- Ties two side frames together at a satellite's half length and carries half of its circuit board stack. Two a year.
- Datum: centre of the outer face; x across, y inward, z along the body.
- Stack rods: M3, at x −37.465 and 36.195, y 6.135. At each place one rod comes from above and one from below, ending 0.5 apart at z = 0. Ø4.8 spacers on the rods are clamped against this part.
- Load: about 60 N along the rods at 15 g.
- Frames: inner faces at x ±45, M2.5 screws at y 16.5, z ±10.5, entering by 4. Rail flanges reach in to x ±41.5 and fill y up to 0.8.
- Solar panels: M2.5 screws at x ±38, z ±10.5, entering by 3.4.
- A bus connector fills x −33.7 to 32.4 from y 4.7 inward.
- Nearest boards: z ±20.

Panel screws and spacers compete for the same corner: the screws at x ±38 point straight at the spacers, whose sides begin at y 3.7. A wall 3.5 thick just covers the 3.4 of thread and still clears the spacers by 0.2.

The wall is 29 high, which leaves 4 beyond the screw centres. At half height a lug 10 thick stands in each corner for the rods. Each rod gets 4.75 of thread there, and the spacers clamp on the lug's two faces. The lugs' sides stop 0.7 short of the bus connector, which leaves 1.6 of metal beside each thread.

Ears 5 thick reach in to y 19.5 for the frame screws. Rebates 0.9 deep let the rail flanges pass.

At this load 6061-T6 is ample. The rib is milled from flat bar in three set-ups, and the ears are drilled and tapped in a jig.

The model, in FreeCAD:

```python
"""Rear middle rib."""

import FreeCAD as App
import Part
from FreeCAD import Vector
import math

WIDTH, LENGTH = 100, 227  # over the rails, which mate with a 2U dispenser (CubeSat Design Specification)
RAIL = 8.5
FOOT = 7
HALF, MIDDLE, DECK = WIDTH / 2, LENGTH / 2, LENGTH - FOOT
RAIL_IN = HALF - RAIL
SEAT = 49  # the faces on which the solar panels lie
FLANGE_IN = 48.2
BAND, BAND_IN = 29, 45  # height of the middle bars and ribs, and the bars' inner face
RIB_ROUND = 2.6
RAIL_GAP = 0.1  # between a rib and a rail's flange
EAR = 5
EAR_REACH = 19.5
EAR_SCREW_Y = 32.5
BAND_WALL, SHELF, LUG_WALL, LUG_REACH, SPACER_ROOM = 3.5, 10, 3.1, 9.4, 42.6  # middle ribs
PANEL_H = 99.5
PANEL_SCREW_X = 38
PANEL_SCREW_IN = 3.5
BAND_SCREW_Z = DECK - PANEL_H + PANEL_SCREW_IN - MIDDLE
ROD_Y = 42.865
REAR_RODS = (-36.195, 37.465)


def corners(x, y, about=(0, 0)):
    return [(about[0] + i * x, about[1] + j * y) for i in (-1, 1) for j in (-1, 1)]


def hole(d, depth, start, inward):
    return Part.makeCylinder(d / 2, depth, start, inward)


def near(edges, *points):
    return [e for e in edges
            if any(math.dist((abs(e.CenterOfMass.x), e.CenterOfMass.y), p) < 0.01 for p in points)]


def mirrored(half):
    return half + [(-x, y) for x, y in reversed(half)]


def prism(points, height):
    """A profile in XY, extruded to half the height each way."""
    outline = [Vector(x, y, -height / 2) for x, y in points]
    return Part.Face(Part.makePolygon(outline + outline[:1])).extrude(Vector(0, 0, height))


def upright(shape):
    """The edges along Z of a prism, whose middles lie at z = 0."""
    return [e for e in shape.Edges if abs(e.CenterOfMass.z) < 0.01]


TURNED_REAR_RODS = (-REAR_RODS[1], -REAR_RODS[0])
rods = TURNED_REAR_RODS

ear_in, slant = BAND_IN - EAR, BAND_IN - EAR - SPACER_ROOM
plan = prism(mirrored([(BAND_IN, 0), (BAND_IN, EAR_REACH), (ear_in, EAR_REACH), (ear_in, LUG_REACH - slant),
                       (SPACER_ROOM, LUG_REACH), (SPACER_ROOM, BAND_WALL)]), BAND)
plan = plan.makeFillet(RIB_ROUND, near(upright(plan), (SPACER_ROOM, BAND_WALL), (SPACER_ROOM, LUG_REACH)))

left, right = rods[0] + LUG_WALL, rods[1] - LUG_WALL
lugs = prism([(-BAND_IN, 0), (BAND_IN, 0), (BAND_IN, EAR_REACH), (ear_in, EAR_REACH), (ear_in, LUG_REACH + LUG_WALL),
              (right, LUG_REACH), (right, BAND_WALL), (left, BAND_WALL), (left, LUG_REACH),
              (-ear_in, LUG_REACH + LUG_WALL), (-ear_in, EAR_REACH), (-BAND_IN, EAR_REACH)], SHELF)
lugs = lugs.makeFillet(RIB_ROUND, [e for e in upright(lugs) if 0.01 < e.CenterOfMass.y < EAR_REACH - 0.01])

rib = plan.fuse(lugs).removeSplitter()

cuts = []
rebate = SEAT - FLANGE_IN + RAIL_GAP
for k in (-1, 1):
    x = k * (RAIL_IN - RAIL_GAP + RAIL / 2)
    cuts.append(Part.makeBox(RAIL, 2 * rebate, BAND, Vector(x - RAIL / 2, -rebate, -BAND / 2)))  # rebates for the rails' flanges
for x in rods:
    cuts.append(hole(3, SHELF, Vector(x, SEAT - ROD_Y, SHELF / 2), Vector(0, 0, -1)))
for x, z in corners(PANEL_SCREW_X, BAND_SCREW_Z):
    cuts.append(hole(2.5, BAND_WALL + 1, Vector(x, 0, z), Vector(0, 1, 0)))
for x, z in corners(BAND_IN, BAND_SCREW_Z):
    cuts.append(hole(2.5, EAR, Vector(x, SEAT - EAR_SCREW_Y, z), Vector(-x, 0, 0)))

result = rib.cut(cuts)
Part.show(result)
```
